On each side of a toy robot dinosaur's rump, a round cap should look like the cover of a metal joint. It sits on a flat round seat, with a 4.1 mm hole at its centre through a wall 1.8 mm thick; behind the wall there is free space. Toward the front and the top the seat lies in a shallow round recess 27.5 mm across; toward the rear and below, where the body curves away, it stands proud as a boss 26 mm across. It carries no load beyond knocks and children's fingers, indoors, and it must offer no edge to pick at. The toy sells 100,000 a year with two caps each, so 200,000 are needed.

The cap only has to look right and stay on, so it is moulded in ABS and sprayed blue.

At 24 mm across it leaves an even gap of 1.75 mm to the recess, and a 1 mm ledge where the seat stands proud. It is 3 mm high, and its upper edge is rounded over so that a fingernail finds no corner.

A peg of 3.9 mm centres it in the 4.1 mm hole. The peg is 3 mm long, so it reaches right through the 1.8 mm wall. Glue holds the cap. It must close the joint all round under the rim, because a fingernail can reach it where the seat stands proud.

The underside is hollowed by 1 mm inside a rim about 2.2 mm wide. That leaves a 2 mm face, close to the rim's thickness, so the face is less likely to sink as it cools. A solid peg would be 4 mm thick at its root, twice the face, and would leave a sink mark in the middle of the cap. The peg therefore has a 1.8 mm hole, 4 mm deep from its tip, which leaves it a wall of about 1.1 mm at the root. Two ring grooves, 17 and 7 mm across and 0.4 mm deep, suggest a machined joint. They still show after a 15 µm coat of paint.

The part in FreeCAD (millimetres):

```python
"""Rump disc."""

import math
import FreeCAD as App
import Part
from FreeCAD import Vector

LEAD = 0.4  # the lead-in of a socket or a peg
DRAFT = math.tan(math.radians(0.7))
PEG = 4
RUMP_DISC_D = 24


def post(at, d, z0, z1, slope=DRAFT):
    """A round boss or core pin, d across at z0, that grows toward z1."""
    high = abs(z1 - z0)
    return Part.makeCone(d / 2, d / 2 + slope * high, high, Vector(*at, z0), Vector(0, 0, z1 - z0))


def peg(d, z0, z1, slope=DRAFT):
    """A post with a lead-in at its tip, z0."""
    r = d / 2
    return turned([(0, z0), (r - LEAD, z0), (r, z0 + LEAD), (r + slope * (z1 - z0), z1), (0, z1)])


def turned(profile):
    """A profile (radius, z) revolved about Z."""
    points = [Vector(r, 0, z) for r, z in profile]
    face = Part.Face(Part.makePolygon(points + points[:1]))
    return face.revolve(Vector(0, 0, 0), Vector(0, 0, 1), 360)


def disc(d, high, peg_d=PEG, peg_l=3):
    """A round-edged cap on a peg, lying on z = 0."""
    r = d / 2
    top, rim = Vector(r - 2, 0, high), Vector(r - 0.05, 0, high - 1.6)
    sides = Part.makePolygon([top, Vector(0, 0, high), Vector(0, 0, 0), Vector(r, 0, 0), rim])
    edge = Part.Arc(rim, Vector(r - 0.7, 0, high - 0.5), top).toShape()
    cap = Part.Face(Part.Wire(sides.Edges + [edge])).revolve(Vector(0, 0, 0), Vector(0, 0, 1), 360)
    if d > 12:
        cap = cap.cut(post((0, 0), d - 4.5, high - 2, -1))
    cap = cap.fuse(peg(peg_d - 0.1, -peg_l, high - 1.5)).removeSplitter()
    return cap.cut(post((0, 0), peg_d - 2.2, high - 2, -peg_l))  # hollows the peg up to the face, against a sink mark


high = 3
piece = disc(RUMP_DISC_D, high)
rings = [((0, 0), 17), ((0, 0), 7)]

for centre, d in rings:
    groove = turned([(d / 2 - 0.3, high - 0.4), (d / 2 + 0.3, high - 0.4), (d / 2 + 0.55, high + 0.5), (d / 2 - 0.55, high + 0.5)])
    piece = piece.cut(groove.translated(Vector(*centre, 0)))

result = piece.removeSplitter()
Part.show(result)
```
